Case of a 230 V pump motor that runs under water. Datum: rotor axis, motor's underside z = 0, outlet toward +y. Sizes in mm.

- Stator: U-shaped pack 41 wide, y −53.5 to 11, z 22 to 56, bore 25.2 with its two pole arcs set off along y (the one at +x by +0.4, the one at −x by −0.4), 3.2 holes at (±17.5, 6.5). Coils reach x ±29, z 65. Resin is poured from below; a 2 thick lid closes it.
- Wet rotor: 20 across, z 22 to 56. Bush below: rubber, 7.4 across before it is pressed into a 7 seat, 5.5 long, flange 8.5 × 1.5 with its face at z 17.
- Impeller: 40 across, z 69.5 to 87.
- Cap: its O-ring seals in a 50 bore, rim z 96. It hooks under two opposite lugs at z 92.5, radius 29, 36 degrees long.
- Outlet: male G3/4, z 78.3, end at y 42. It sets a 20 pipe by a 2.3 slot at +x.
- Cord grommet: 10 hole at x 18, z 13, in the +y wall.
- Cradle: 66.6 × 90.6, y −59.3 to 31.3.
- Pressure 0.02 MPa.
- 30,000 a year.

No joint should lie between the pumped water and the live parts, so potting room, rotor pocket and impeller chamber are one moulding. It is flame-retardant ABS.

The pocket's wall stands in the magnetic gap, which is (25.2 − 20) / 2 = 2.6 mm at mid-pole and 12.31 − 10 = 2.31 mm at its narrowest. I give it 1.2 mm and the rotor 0.6 mm of water. Hoop stress is only 0.02 × 10.6 / 1.2 = 0.2 MPa, and resin backs the wall. Its draft is 0.6 degrees, since more would touch the poles: at z 56 the wall's outside has a radius of 12.24 mm, and the set-off arcs come within 12.31 mm of the axis. That leaves 0.07 mm, less than the pack's play on its dowels, (3.2 − 3) / 2 = 0.1 mm. So the poles can already touch the wall, and a pocket moulded slightly large would keep the pack off its seats. CAN_D must go from 21.2 to 20.9: the poles then clear the wall by 0.22 mm, and the rotor keeps 0.5 mm of water.

The chamber is 48 mm across, 4 mm clear of the impeller, and opens to 50 mm for the O-ring. Under the roof, ribs carry the pack and two 3 mm dowels centre its poles on the pocket while the resin sets.

The front slide forms the outlet and the cord's hole, and two side slides free the lugs. The G3/4 thread is chased afterwards. A key 2 mm wide in the outlet's bore enters the pipe's slot.

CAD program (CadQuery, mm):

```python
"""Motor case."""

import math
import cadquery as cq

DRAFT = 1
RIB_DRAFT = 0.6
CASE_HALF, CASE_FRONT, CASE_BACK, CASE_R, CASE_H, CASE_WALL, CASE_EDGE_R = 33, 31, -59, 6, 68, 2, 3
BASE_T = 2
CHAMBER_D, CHAMBER_WALL, CHAMBER_TOP = 48, 2.6, 96
SEAL_BORE_D = 50
SEAL_BORE_H = 3.5
LUG_Z = 92.5
LUG_H = 2.5
LUG_R = 29
LUG_ARC = 36
CAN_D, CAN_WALL, CAN_FLOOR = 21.2, 1.2, 15.5  # the rotor's wet pocket
OUTLET_Z, OUTLET_BORE, OUTLET_END = 78.3, 20.2, 42
KEY_W, KEY_H = 2, 1.4  # in the outlet's bore; it sets the pipe upright
THREAD_D = 26.441
SHIELD_HALF, SHIELD_Z = 10.5, 25  # shield round the outlet
GROMMET_X, GROMMET_Z = 18, 13
GROMMET_HOLE = 10
SHEET_T, SHEETS, PACK_Z = 0.5, 68, 22
DOWEL_X = 17.5
DOWEL_Y = 6.5
DOWEL_D = 3
DOWEL_L = 6
SEAT_RIB_T = 1.4
LEG_W = 12
LEG_GAP = 17
YOKE_Y = -41.5
BOBBIN_Y = -41
BOBBIN_L = 27
BUSH_D = 7
BUSH_L = 7
BUSH_FLANGE_T = 1.5
PILOT_L = 5
PACK_H = SHEETS * SHEET_T
CHAMBER_R = CHAMBER_D / 2 + CHAMBER_WALL


def lean(height, angle=DRAFT):
    return abs(height) * math.tan(math.radians(angle))


def turned(points, arc=360):
    """A profile of (radius, height), revolved about z."""
    return cq.Workplane("XZ").polyline(points).close().revolve(arc, (0, 0, 0), (0, 1, 0))


def outlet_turned(points):
    """A profile of (radius, y), revolved about the outlet's axis."""
    return (
        cq.Workplane("XY", origin=(0, 0, OUTLET_Z))
        .polyline(points).close()
        .revolve(360, (0, 0, 0), (0, 1, 0))
    )


def block(x, y0, y1, z, inset=0):
    """A rectangular outline, x to each side."""
    x, y0, y1 = x - inset, y0 + inset, y1 - inset
    return cq.Wire.makePolygon([(x, y0, z), (x, y1, z), (-x, y1, z), (-x, y0, z)], close=True)


def case_form(inset):
    """The motor block's outside, or a surface that far inside it."""
    outline = (
        cq.Sketch()
        .rect(2 * (CASE_HALF - inset), CASE_FRONT - CASE_BACK - 2 * inset)
        .vertices()
        .fillet(CASE_R - inset)
    )
    return (
        cq.Workplane("XY", origin=(0, (CASE_FRONT + CASE_BACK) / 2, BASE_T))
        .placeSketch(outline)
        .extrude(CASE_H - inset - BASE_T, taper=DRAFT)
        .faces(">Z").edges()
        .fillet(CASE_EDGE_R - inset)
    )


def can_profile(grow):
    """The rotor's pocket with the seat of the lower bush, or with its wall the outside of both."""
    r, seat = CAN_D / 2 + grow, CAN_FLOOR + BUSH_FLANGE_T - BUSH_L
    return [
        (0, seat - grow),
        (BUSH_D / 2 + grow, seat - grow),
        (BUSH_D / 2 + grow + 0.1, CAN_FLOOR - grow),
        (r, CAN_FLOOR - grow),
        (r + lean(CASE_H - CAN_FLOOR + grow, RIB_DRAFT), CASE_H),
    ]


def chamber_profile():
    """The impeller's chamber, with the O-ring's bore at its mouth."""
    r, step = CHAMBER_D / 2, CHAMBER_TOP - SEAL_BORE_H
    return [
        (r - lean(step - CASE_H, RIB_DRAFT), CASE_H),
        (r, step),
        (SEAL_BORE_D / 2, step),
        (SEAL_BORE_D / 2, CHAMBER_TOP - 0.8),
        (SEAL_BORE_D / 2 + 0.3, CHAMBER_TOP),
    ]


def outlet_key():
    """Runs along the outlet's bore, and tapers to a blunt end."""
    def outline(y, inset):
        x0, x1 = OUTLET_BORE / 2 - KEY_H + inset, OUTLET_BORE / 2 + 1
        z0, z1 = OUTLET_Z - KEY_W / 2 + inset, OUTLET_Z + KEY_W / 2 - inset
        return cq.Wire.makePolygon([(x0, y, z0), (x1, y, z0), (x1, y, z1), (x0, y, z1)], close=True)

    root, end = CHAMBER_D / 2 - 4, OUTLET_END - 0.5
    key = cq.Solid.makeLoft(
        [outline(root, -lean(end - root, RIB_DRAFT)), outline(end - 1, 0), outline(end, 0.5)], True
    )
    chamber = cq.Workplane("XY").circle(CHAMBER_D / 2 + 0.2).extrude(CHAMBER_TOP)
    return cq.Workplane(obj=key).cut(chamber)


def pack_seat():
    """A rib on which the pack's leg lies; its end keeps the bobbin against the yoke, and its dowel sets the pole about the pocket."""
    roof, top, cheek = CASE_H - CASE_WALL, PACK_Z + PACK_H, BOBBIN_Y + BOBBIN_L
    rib = cq.Solid.makeLoft(
        [
            block(SEAT_RIB_T / 2, cheek + 1.5, DOWEL_Y + 3, top, lean(roof - top, RIB_DRAFT)),
            block(SEAT_RIB_T / 2, cheek, DOWEL_Y + 3, roof),
        ],
        True,
    )
    r, tip = DOWEL_D / 2, top - DOWEL_L
    dowel = turned([
        (0, tip),
        (r - 0.7, tip),
        (r - 0.05, tip + 1.2),
        (r + lean(roof - tip, RIB_DRAFT) - 0.05, roof),
        (0, roof),
    ])
    return cq.Workplane(obj=rib).union(dowel.translate((0, DOWEL_Y, 0)))


def make_motor_case():
    # outlet duct, whose end carries the G3/4 thread, over a raised shield
    root = CHAMBER_D / 2 - 8
    duct = outlet_turned([
        (0, root),
        (THREAD_D / 2 + 0.2, root),
        (THREAD_D / 2, CASE_FRONT),
        (THREAD_D / 2, OUTLET_END - 1),
        (THREAD_D / 2 - 1, OUTLET_END),
        (0, OUTLET_END),
    ])
    shield = (
        cq.Workplane("XZ", origin=(0, CASE_FRONT, 0))
        .moveTo(SHIELD_HALF, CASE_H - CASE_EDGE_R)
        .spline([(0, SHIELD_Z), (-SHIELD_HALF, CASE_H - CASE_EDGE_R)], includeCurrent=True)
        .close()
        .extrude(CASE_WALL)
    )
    case = case_form(0).union(duct).union(shield).cut(case_form(CASE_WALL))

    case = case.union(turned([
        *can_profile(CAN_WALL),
        (CHAMBER_R + lean(CHAMBER_TOP - CASE_H, RIB_DRAFT), CASE_H),
        (CHAMBER_R, CHAMBER_TOP),
        (0, CHAMBER_TOP),
    ]))
    lug = turned(
        [(CHAMBER_R - 1, LUG_Z), (LUG_R, LUG_Z), (LUG_R, LUG_Z + LUG_H), (CHAMBER_R - 1, LUG_Z + LUG_H)],
        LUG_ARC,
    )
    for middle in (0, 180):  # bayonet lugs
        case = case.union(lug.rotate((0, 0, 0), (0, 0, 1), middle - LUG_ARC / 2))
    case = case.cut(turned([*can_profile(0), *chamber_profile(), (0, CHAMBER_TOP)]))

    bore = OUTLET_BORE / 2
    case = case.cut(outlet_turned([
        (0, 0),
        (bore - lean(OUTLET_END - PILOT_L, RIB_DRAFT), 0),
        (bore + 0.05, OUTLET_END - 0.3),
        (bore + 0.3, OUTLET_END),
        (0, OUTLET_END),
    ]))
    case = case.union(outlet_key())

    # seats on which the pack lies while it is potted
    for x in (-DOWEL_X, DOWEL_X):
        case = case.union(pack_seat().translate((x, 0, 0)))
    yoke_seat = (
        cq.Workplane("XY", origin=(0, YOKE_Y - LEG_W / 2, CASE_H - CASE_WALL))
        .rect(LEG_GAP + LEG_W, SEAT_RIB_T)
        .extrude(PACK_Z + PACK_H + CASE_WALL - CASE_H, taper=RIB_DRAFT)
    )
    grommet_hole = (
        cq.Workplane("XZ", origin=(GROMMET_X, CASE_FRONT, GROMMET_Z))
        .circle(GROMMET_HOLE / 2)
        .extrude(2 * CASE_WALL)
    )
    return case.union(yoke_seat).cut(grommet_hole)


result = make_motor_case()
```
